This is the outer arm of a palletizing robot, 400 a year, between the elbow drive and the wrist. The datum is the elbow axis, with x along the arm, y to its left and z up. The elbow reducer's case enters from the right: pilot 284 mm, flange face at y = 15, twenty-four M12 screws on a 305 mm circle. Its peak torque is 12,250 N m. At x = 1,320 a wrist 96 mm wide swings on two opposed tapered bearings, 50 x 80 x 20 mm, under caps with six M6 screws on 98 mm at y = ±98. Two crash buffers, 50 mm across with M12 studs, sit at y = 14: one at x = −213, z = 36, facing down, the other at x = 200, z = −83, facing down and back. Each pushes on its foot with up to 110 kN when the lower arm's peg strikes it. Cables run along the right side, and an M8 post for hoses stands on top at x = 672, z = 167. On the left the lower levelling rod, between y = 45 and 91, passes close behind and under the drum.

A drum for the reducer, a long hollow limb and a fork for the wrist have to be one stiff piece. Ductile iron, sand-cast on its side, gives all three with cores for the hollow, the drum and the fork's slot. It also takes the buffers' blow without cracking as grey iron might.

The limb has 8 mm walls and tapers with the bending moment. At x = 300 it is 208 mm high; there the peak torque leaves 9.5 kN m, or about 33 MPa. At x = 900 it is 138 mm high and bears about 24 MPa.

The fork's slot is 104 mm wide, 4 mm clear of the wrist on each side. Both bearing seats are finished in one cut from the right, so that they line up. Cast lugs on the drum back the buffers. Pads on the right side take the cable clamps, and ribs inside the top wall give hoist rings their thread depth.

CAD program (build123d, mm):

```python
"""Forearm."""

import math
from collections import namedtuple
from functools import cache
from build123d import *

SHOULDER = Vector(250, 0, 650)       # the robot's other reducer drum; barrel_core only tells it from this one, at the elbow
FOREARM_L = 1320
DRAFT, STOCK = 1.5, 4
SEATED = 0.04
GROOVE_W = 4
PITCH = {3: 0.5, 4: 0.7, 5: 0.8, 6: 1, 8: 1.25, 10: 1.5, 12: 1.75, 16: 2, 20: 2.5}
X, Y, Z, O = Vector(1, 0, 0), Vector(0, 1, 0), Vector(0, 0, 1), Vector(0, 0, 0)


def polar(r, angle):
    return r * math.cos(math.radians(angle)), r * math.sin(math.radians(angle))


def circle(d, count, start=0):
    return [polar(d / 2, start + 360 * k / count) for k in range(count)]


def pair(w):
    return [(-w / 2, 0), (w / 2, 0)]


HOIST = {12: (32, 21), 16: (38, 26), 20: (50, 39)}   # seat and depth
ZERO_D, ZERO_R = 8, 168   # a gauge's pins enter a reamed hole in each of two links when their axis stands at zero
Reducer = namedtuple("Reducer", "flange_d pilot_d carrier_d bore length flange case_m case_bolts out_m out_bolts crank_r sun_d ratio")


def groups(d, spread):
    """Bolts in three groups, through the carrier's posts between the crankshafts."""
    return [polar(d / 2, 120 * k + 60 + a) for k in range(3) for a in spread]


RV2 = Reducer(325, 284, 236, 64, 137, (85, 115), 12, circle(305, 24, 7.5), 16, groups(190, (-25.5, -8.5, 8.5, 25.5)) + groups(132, [0]), 62, 40, 192.75)   # RV-500N size
OUT_Y = 100          # output faces of shoulder and elbow
LEDGE_Y = OUT_Y - RV2.flange[0]
BARREL_R = 183
BARREL_BORE_R = 170
BARREL_Y = 83
FOREARM_WALL = 8
FOREARM_ROWS = [(20, -140, 178, -64, 77, 20), (150, -84, 186, -66, 72, 20), (300, -24, 184, -68, 64, 18), (500, -10, 174, -68, 66, 18),
                (900, 2, 140, -64, 70, 18), (1100, -2, 106, -62, 74, 16), (1200, -20, 88, -68, 84, 14), (1320, -52, 52, -86, 90, 12)]
FOREARM_CLAMPS = [Vector(430, -74, 130), Vector(700, -73, 95), Vector(1010, -69, 70)]
BETWEEN_RANGE = (25, 155)
Stop = namedtuple("Stop", "r y d h kn stroke peg half turns rim")   # the buffer's place, sizes and rating; the peg's angle, half width and travel in degrees; the lug's rim left of the buffer
ELBOW_STOP = Stop(214, 14, 50, 30, 110, 15, 254, 10, [a - 90 for a in BETWEEN_RANGE], 0)   # its lugs end flush, as the lower rod passes there
BUFFER_STUD, OVERRUN = 16, 0.5
FORK_GAP, FORK_W, WRIST_BOSS_R, WRIST_CAP_BOLTS = 104, 196, 60, circle(98, 6)
Bearing = namedtuple("Bearing", "bore outer width")
WRIST_BEARING = Bearing(50, 80, 20)
FORK_CORE_D = 70


def plane(at, out):
    """The plane at a point that looks along out; its x runs along the link's x where it can."""
    out = Vector(out)
    return Plane(at, x_dir=X if abs(out.X) < 1e-6 else Y if abs(out.Y) < 1e-6 else Z, z_dir=out)


def spots(at, out, pattern):
    return [plane(at, out).from_local_coords((a, b, 0)) for a, b in pattern]


def radial(angle):
    return Vector(math.cos(math.radians(angle)), 0, math.sin(math.radians(angle)))


def outline(corners):
    """A closed outline through corners (x, y) or (x, y, radius)."""
    points, ends, edges = [Vector(c[0], c[1]) for c in corners], [], []
    for k, p in enumerate(points):
        a, b = (points[k - 1] - p).normalized(), (points[(k + 1) % len(points)] - p).normalized()
        r, half = corners[k][2] if len(corners[k]) > 2 else 0, math.radians(a.get_angle(b)) / 2
        ends.append((p + a * (r / math.tan(half)), p + (a + b).normalized() * (r / math.sin(half) - r), p + b * (r / math.tan(half))) if r else (p,))
    for here, there in zip(ends, ends[1:] + ends[:1]):
        if len(here) == 3:
            edges.append(Edge.make_three_point_arc(*here))
        edges.append(Edge.make_line(here[-1], there[0]))
    return Wire(edges)


def turned(profile, at=O, axis=Z):
    """A profile of (radius, height[, fillet]) revolved about an axis."""
    with BuildPart() as body:
        revolve(Plane.XZ * Face(outline(profile)), Axis.Z)
    return plane(at, axis) * body.part.solid()


def drum(d, h0, h1, at=O, axis=Z, bore=0):
    return turned([(bore / 2, h0), (d / 2, h0), (d / 2, h1), (bore / 2, h1)], at, axis)


def oblong(w, h, r=0):
    return outline([(-w / 2, -h / 2, r), (w / 2, -h / 2, r), (w / 2, h / 2, r), (-w / 2, h / 2, r)])


def prism(wire, h0, h1, at=O, axis=Z):
    return plane(at, axis) * Solid.extrude(Pos(0, 0, h0) * Face(wire), Z * (h1 - h0))


def lean(height):
    return abs(height) * math.tan(math.radians(DRAFT))


def boss(r, h0, h1, mid, at=O, axis=Y, edge=4):
    """A cast round boss with draft both ways from the parting at mid."""
    waist = [(r, mid)] if h0 < mid < h1 else []
    return turned([(0, h0), (r - lean(h0 - mid), h0, edge), *waist, (r - lean(h1 - mid), h1, edge), (0, h1)], at, axis)


def pad(wire, at, out, high, edge=3, taper=2):
    """A cast pad or pocket: the outline at a point, drawn along out with draft, its far edges rounded."""
    with BuildPart() as body:
        extrude(Face(wire), high, dir=Z, taper=taper)
        if edge:
            fillet(body.faces().sort_by(Axis.Z)[-1].edges(), edge)
    return plane(at, out) * body.part.solid()


def side_pad(wire, y0, y1, edge=3, taper=DRAFT):
    """The same for an outline in x and z, drawn from y0 to y1."""
    shape = pad(wire, O, -Y, abs(y1 - y0), edge, taper)
    return Pos(0, y0, 0) * (shape.mirror(Plane.XZ) if y1 > y0 else shape)


def slab(wire, y0, y1, mid, edge=5):
    """A cast plate with an outline in x and z, with draft both ways from the parting at mid."""
    return side_pad(wire, mid, y0, edge).fuse(side_pad(wire, mid, y1, edge))


def evenly(rows, count):
    """Rows at even steps, on curves that pass through the given ones and never overshoot them."""
    steps = [b[0] - a[0] for a, b in zip(rows, rows[1:])]
    rates = [[(v - u) / h for u, v in zip(a, b)] for a, b, h in zip(rows, rows[1:], steps)]
    slopes = [rates[0], *([2 * p * q / (p + q) if p * q > 0 else 0 for p, q in zip(a, b)] for a, b in zip(rates, rates[1:])), rates[-1]]
    out = []
    for i in range(count):
        s, k = i * sum(steps) / (count - 1), 0
        while k < len(steps) - 1 and s > steps[k]:
            s, k = s - steps[k], k + 1
        t, h = s / steps[k], steps[k]
        out.append([(1 + 2 * t) * (1 - t) ** 2 * a + t * (1 - t) ** 2 * h * p + t * t * (3 - 2 * t) * b + t * t * (t - 1) * h * q
                    for a, b, p, q in zip(rows[k], rows[k + 1], slopes[k], slopes[k + 1])])
    return out


def round_section(a0, a1, y0, y1, r, mid, wall):
    """A box section with round corners and draft from the parting."""
    mid = (y0 + y1) / 2 if mid is None else mid
    a0, a1, y0, y1, r = a0 + wall, a1 - wall, y0 + wall, y1 - wall, max(r - wall, 5)
    low, high = 1.4 * lean(y0 - mid), 1.4 * lean(y1 - mid)
    return [(a1, mid), (a1 - high, y1, r), (a0 + high, y1, r), (a0, mid), (a0 + low, y0, r), (a1 - low, y0, r)]


def beam(rows, along, mid, section=round_section, wall=0, span=(-1e4, 1e4), count=24):
    """A limb lofted along x or z through its rows; with a wall, the room inside it."""
    across = X if along == Z else Z
    return Solid.make_loft([Plane(along * row[0], x_dir=across, z_dir=across.cross(Y)) * outline(section(*row[1:], mid, wall))
                            for row in evenly(rows, count) if span[0] <= row[0] <= span[1]])


Seat = namedtuple("Seat", "what at out d high cored mouth beyond", defaults=(0, 0, 0))
Mouth = namedtuple("Mouth", "what at out d")
RingSlot = namedtuple("RingSlot", "what at out ring")
Flat = namedtuple("Flat", "what at out w h high corner band", defaults=(0, 0))
Holes = namedtuple("Holes", "what at out pattern d depth kind fine", defaults=("drilled", 0))
Groove = namedtuple("Groove", "what at out bore high")
Undercut = namedtuple("Undercut", "what start d z0 z1")   # plunged on the lathe from the diameter "start" to d, outside or in a bore
LEAD_IN, MILL_R = 0.8, 10


def flat_corners(cut):
    w, h, c = cut.w / 2, cut.h / 2, cut.corner
    if not c:
        return [(w, -h), (w, h), (-w, h), (-w, -h)]
    return [(w, c - h), (w, h - c), (w - c, h), (c - w, h), (-w, h - c), (-w, c - h), (c - w, -h), (w - c, -h)]


def pitch_of(cut):
    return cut.fine or PITCH[cut.d]


def drill_d(cut):
    return round(cut.d - pitch_of(cut) + 0.001, 1) if cut.kind == "tapped" else cut.d - 0.2 * (cut.kind == "reamed")


def drilled_depth(cut):
    return cut.depth + (3 * pitch_of(cut) if cut.kind == "tapped" else 2 * (cut.kind == "reamed"))


def removed(cut):
    """The room that a machined feature takes."""
    if isinstance(cut, Flat):
        return [prism(outline([(*p, MILL_R) for p in flat_corners(cut)]), 0, cut.high, cut.at, cut.out)]
    if isinstance(cut, Groove):
        return [drum(cut.bore + 2 * GROOVE_W, 0, cut.high + 0.5, cut.at, cut.out, cut.bore)]
    if isinstance(cut, RingSlot):
        return [drum(cut.ring.groove, 0, cut.ring.slot, cut.at, cut.out)]
    if isinstance(cut, Undercut):
        return [drum(cut.d, cut.z0, cut.z1) if cut.d > cut.start else drum(cut.start + 1, cut.z0, cut.z1, bore=cut.d)]
    r = cut.d / 2
    if isinstance(cut, Mouth):
        return [turned([(0, -LEAD_IN - 1), (r - 1, -LEAD_IN - 1), (r + LEAD_IN + 0.2, 0.2), (0, 0.2)], cut.at, cut.out)]
    if isinstance(cut, Seat):
        lead = [(r, cut.mouth - LEAD_IN), (r + LEAD_IN + 0.2, cut.mouth + 0.2), (0, cut.mouth + 0.2)] if cut.mouth else [(r, cut.high), (0, cut.high)]
        return [turned([(0, -cut.beyond), (r, -cut.beyond), *lead], cut.at, cut.out)]
    core = drill_d(cut) / 2
    end, point = drilled_depth(cut), 0 if cut.kind == "flat" else core * math.tan(math.radians(31 if cut.kind in ("reamed", "pilot") else 20))
    step = [(core, -end), (core, -cut.depth)] if core < r else []
    return [turned([(0, -end - point), *step, (r, -cut.depth), (r, 0.5), (0, 0.5)], p, cut.out) for p in spots(cut.at, cut.out, cut.pattern)]


def machine(cuts):
    """Takes machined features out of the part that is being built."""
    if cuts:
        add([room for cut in cuts for room in removed(cut)], mode=Mode.SUBTRACT, clean=False)


CLAMP_BOLT_W = 56


def clamp_bolts(crosswise):
    return [(b, a) if crosswise else (a, b) for a, b in pair(CLAMP_BOLT_W)]


def clamp_pad(at, out, deep, crosswise=False, stock=3):
    w, h = 80 + 2 * lean(deep), 32 + 2 * lean(deep)
    return pad(oblong(h, w, 9) if crosswise else oblong(w, h, 9), at - out * deep, out, deep + stock, 2)


def clamp_cuts(at, out, crosswise=False):
    return [Flat("clamp pad", at, out, *((40, 86) if crosswise else (86, 40)), 5), Holes("clamp screws", at, out, clamp_bolts(crosswise), 6, 12, "tapped")]


def hoist_cuts(at, out, m, pattern=((0, 0),), sink=3):
    seat, depth = HOIST[m]
    return [Holes("hoist ring seats", at + out * sink, out, pattern, seat, sink, "flat"), Holes("hoist rings", at, out, pattern, m, depth, "tapped")]


def hoist_pad(at, out):
    return turned([(0, -12), (30, -12), (20, 2, 2), (0, 2)], at, out)


def hoist_back(at, out, reach, left=22):
    """The rib inside a limb's wall that takes a hoist ring's thread."""
    return prism(Pos(at.X, at.Z) * oblong(*((76, 44) if out.X else (44, 76)), 12), -at.Y - left, reach - at.Y, O, -Y)


def eye_core(at, d, y0, y1):
    """The core of a hole along y, with a print at each end."""
    return turned([(0, y0 - 34), (d / 2 - 2, y0 - 34), (d / 2, y0), (d / 2, y1), (d / 2 - 2, y1 + 34), (0, y1 + 34)], at, Y)


def core_hole(at, out, d):
    """The print that holds a limb's core through its wall."""
    return boss(d / 2 + 2, 0, 160, 0, at, out)


def buffer_seats(stop):
    """For each buffer of a barrel: its foot, the way it faces, and the way out from the barrel."""
    angles = [(stop.peg + turn + side * (stop.half + OVERRUN), side) for side, turn in zip((-1, 1), stop.turns)]
    return [(radial(a) * stop.r + radial(a + 90 * side) * stop.h + Y * stop.y, radial(a - 90 * side), radial(a)) for a, side in angles]


def buffer_lugs(at, mid, stop):
    half, heel, root, lugs = stop.d / 2 + 4, stop.h + 1.5 * stop.d, BARREL_R - 6, []
    corners = [(math.sqrt(root ** 2 - stop.h ** 2), stop.h - 3, 0), (stop.r + half, stop.h - 3, 6), (stop.r + half, stop.h + 0.6 * stop.d, 16), (math.sqrt(root ** 2 - heel ** 2), heel, 0)]
    for foot, out, away in buffer_seats(stop):
        rim = outline([((away * u - out * v).X, (away * u - out * v).Z, r) for u, v, r in corners])
        lugs.append(slab(rim, stop.y - half - 4, stop.y + stop.d / 2 + stop.rim, mid, 0) - drum(240, 0, 10, foot, out))
    return [Pos(at) * shape for shape in lugs]


def barrel_core(at, y0=-150, y1=150):
    pilot, relief = RV2.pilot_d / 2, 2 if at == SHOULDER else 16
    return turned([(0, y0), (BARREL_BORE_R - 2, y0), (BARREL_BORE_R, -72), (BARREL_BORE_R, LEDGE_Y - STOCK, 2), (pilot - STOCK, LEDGE_Y - STOCK), (pilot - STOCK, LEDGE_Y + 32),
                   (pilot + 1, LEDGE_Y + 38), (pilot + relief, LEDGE_Y + 42), (pilot + relief, BARREL_Y), (pilot + relief - 2, y1), (0, y1)], at, Y)


def relief(at, profile, start, end):
    """Room for a levelling rod: a profile of (radius, y[, fillet]) swept round a pivot between two angles."""
    return Solid.revolve(Plane(at, x_dir=radial(end), z_dir=radial(end).cross(Y)) * Face(outline(profile)), end - start, Axis(at, Y))


def zero_hole(at, out, depth=12):
    return Holes("zero hole", at, out, [(0, 0)], ZERO_D, depth, "reamed")


def barrel_cuts(at, stop, zero):
    ledge = at + Y * LEDGE_Y
    return [Seat("reducer ledge", ledge, -Y, RV2.flange_d + 3, STOCK + 1, RV2.pilot_d - 2 * STOCK),
            Seat("reducer pilot", ledge + Y * 39, -Y, RV2.pilot_d, 39, RV2.pilot_d - 2 * STOCK, 39),
            Holes("reducer screws", ledge, -Y, RV2.case_bolts, RV2.case_m, 26, "tapped"), zero_hole(at + zero * ZERO_R + Y * BARREL_Y, Y),
            *(Holes("buffer stud", at + foot, out, [(0, 0)], 12, BUFFER_STUD + 3, "tapped") for foot, out, _ in buffer_seats(stop))]


ELBOW_ZERO = radial(140)
WRIST, LABEL_PAD = X * FOREARM_L, Vector(372, 67, 61)   # the casting is fed at the pad of its label
FOREARM_CORE_HOLES = [(Vector(255, 0, 22), 1), (Vector(270, 0, 40), -1), (Vector(860, 0, 62), -1)]
FOREARM_HOISTS = [Vector(190, 0, 188), Vector(570, 0, 176)]
CABLE_POST = Vector(672, 0, 167)


@cache
def forearm_skin():
    with BuildPart() as skin:
        add(beam(FOREARM_ROWS, X, 0, count=27))
        add([boss(BARREL_R, -72, BARREL_Y, 0, edge=6) - relief(O, [(167, 42, 5), (190, 42), (190, 90), (165.5, 90)], 170, 272), *buffer_lugs(O, 0, ELBOW_STOP)])
        add(boss(WRIST_BOSS_R + 2, -FORK_W / 2 - 3, FORK_W / 2 + 3, 0, WRIST))
        add([*(clamp_pad(at, -Y, 12, True) for at in FOREARM_CLAMPS), *(hoist_pad(at, Z) for at in (*FOREARM_HOISTS, CABLE_POST))])
        add(pad(oblong(124, 52, 6), LABEL_PAD - Y * 6, Y, 9, 0))
    return skin.part


def forearm_core():
    with BuildPart() as core:
        add(beam(FOREARM_ROWS, X, 0, wall=FOREARM_WALL, span=(110, 1080), count=27))
        add([drum(2 * BARREL_R + 4, -100, 100, O, Y), buffer_lugs(O, 0, ELBOW_STOP)[1]], mode=Mode.SUBTRACT)
        ribs = [hoist_back(at, Z, 90, left=90) for at in FOREARM_HOISTS]   # they run from wall to wall, so that risers feed them
        add([*(clamp_pad(at + Y * 22, Y, 12, True) for at in FOREARM_CLAMPS), *ribs], mode=Mode.SUBTRACT)
        add([core_hole(at, Y * side, 52) for at, side in FOREARM_CORE_HOLES])
    return core.part


def fork_core():
    """The slot in which the wrist swings."""
    return prism(outline([(-130, -110), (110, -110), (110, 170), (-240, 170), (-226, 54, 40), (-115, -6, 30)]), -FORK_GAP / 2, FORK_GAP / 2, WRIST, -Y)


def fork_eye_core():
    return eye_core(WRIST, FORK_CORE_D, -FORK_W / 2, FORK_W / 2)


FORK_CHEEK_W, FORK_BORE = (FORK_W - FORK_GAP) / 2 + 1, WRIST_BEARING.outer - SEATED
FOREARM_CUTS = [
    Flat("label pad", LABEL_PAD, Y, 132, 60, 38), *barrel_cuts(O, ELBOW_STOP, ELBOW_ZERO),
    *(cut for out in (Y, -Y) for cut in (
        Seat("cap face", WRIST + out * (FORK_W / 2), out, 2 * WRIST_BOSS_R + 10, 6),
        Holes("cap screws", WRIST + out * (FORK_W / 2), out, WRIST_CAP_BOLTS, 6, 16, "tapped"))),
    Seat("left cheek, roughed", WRIST + Y * (FORK_GAP / 2 - 1), Y, FORK_BORE - 0.9, FORK_CHEEK_W, FORK_CORE_D), Mouth("wrist bearing seat", WRIST + Y * (FORK_W / 2), Y, FORK_BORE),
    Seat("both wrist bearing seats", WRIST - Y * (FORK_GAP / 2 - 1), -Y, FORK_BORE, FORK_CHEEK_W, FORK_CORE_D, FORK_CHEEK_W, FORK_W - FORK_CHEEK_W + 0.4),
    *(cut for at in FOREARM_CLAMPS for cut in clamp_cuts(at, -Y, True)), *(cut for at in FOREARM_HOISTS for cut in hoist_cuts(at, Z, 12)),
    Holes("cable post seat", CABLE_POST + Z * 3, Z, [(0, 0)], 24, 3, "flat"), Holes("cable post", CABLE_POST, Z, [(0, 0)], 8, 16, "tapped")]

with BuildPart() as arm:
    add(forearm_skin())
    add([forearm_core(), barrel_core(O), fork_core(), fork_eye_core()], mode=Mode.SUBTRACT)
    machine(FOREARM_CUTS)

result = arm.part
```
